On top of a wafer prober's platen we want a fixed point where an earth lead can be clipped on and taken off by hand, close to the probe card.

The platen is cast aluminium, painted, with an M3 thread 7 mm deep; the thread is bare metal. A square plate of stainless steel, 12 x 12 mm and 0.8 mm thick with a 3.4 mm hole, lies on the platen at this point and is to be held down by the same part. Take the plate's upper face as datum.

The clip has jaws up to 5 mm wide. It must not slide off upward when the lead is moved. Allow for a sideways tug of 10 N on the lead.

The contact must stay clean without care, in room air and with occasional alcohol. 150 a year.

A clip needs a neck to bite on and a head to stop it, so the stud is shaped like a small spool. The neck is 3 mm across and 5.5 mm long, which takes the 5 mm jaws. The head above it is 5.5 mm across and 2 mm high.

Below the neck a collar, 5.5 mm across and 1.5 mm thick, clamps the plate around its 3.4 mm hole. The M3 shank is 6 mm long, so 5.2 mm enters the platen and makes the contact in bare metal beneath the paint.

Fingers on a smooth 5.5 mm head can't tighten the stud enough to clamp the plate and stay put under the clip. The head therefore has a screwdriver slot across its top, 0.8 mm wide and 1 mm deep, which leaves 1 mm of the head whole beneath it.

The thread ends in a relief of 2.3 mm under the collar, 1 mm long. A 10 N tug at mid-neck, 4.25 mm up, acts 5.25 mm above the relief's lower end. Even if the collar gave no support, it would bend the stud there with 52.5 Nmm, and that is 52.5 / 1.19 mm³ = 44 MPa, well within what the steel bears.

The stud is turned in one piece from 303 stainless, slotted and passivated, as a plated contact would wear through under the clip.

The part in FreeCAD (millimetres):

```python
"""Earth stud."""

import FreeCAD as App
import Part
from FreeCAD import Vector


def turned(profile):
    """Revolves a profile of (diameter, z) about an upright axis."""
    points = [Vector(d / 2, 0, z) for d, z in profile]
    half = Part.Face(Part.makePolygon(points + [points[0]]))
    return half.revolve(Vector(0, 0, 0), Vector(0, 0, 1), 360)


stud = turned([(0, -6), (2.2, -6), (3, -5.6), (3, -1), (2.3, -1), (2.3, 0), (5.5, 0), (5.5, 1.5), (3, 1.5), (3, 7), (5.5, 7), (5.5, 9), (0, 9)])
stud = stud.cut(Part.makeBox(6, 0.8, 2, Vector(-3, -0.4, 8)))  # screwdriver slot, 1 deep

result = stud
Part.show(result)
```
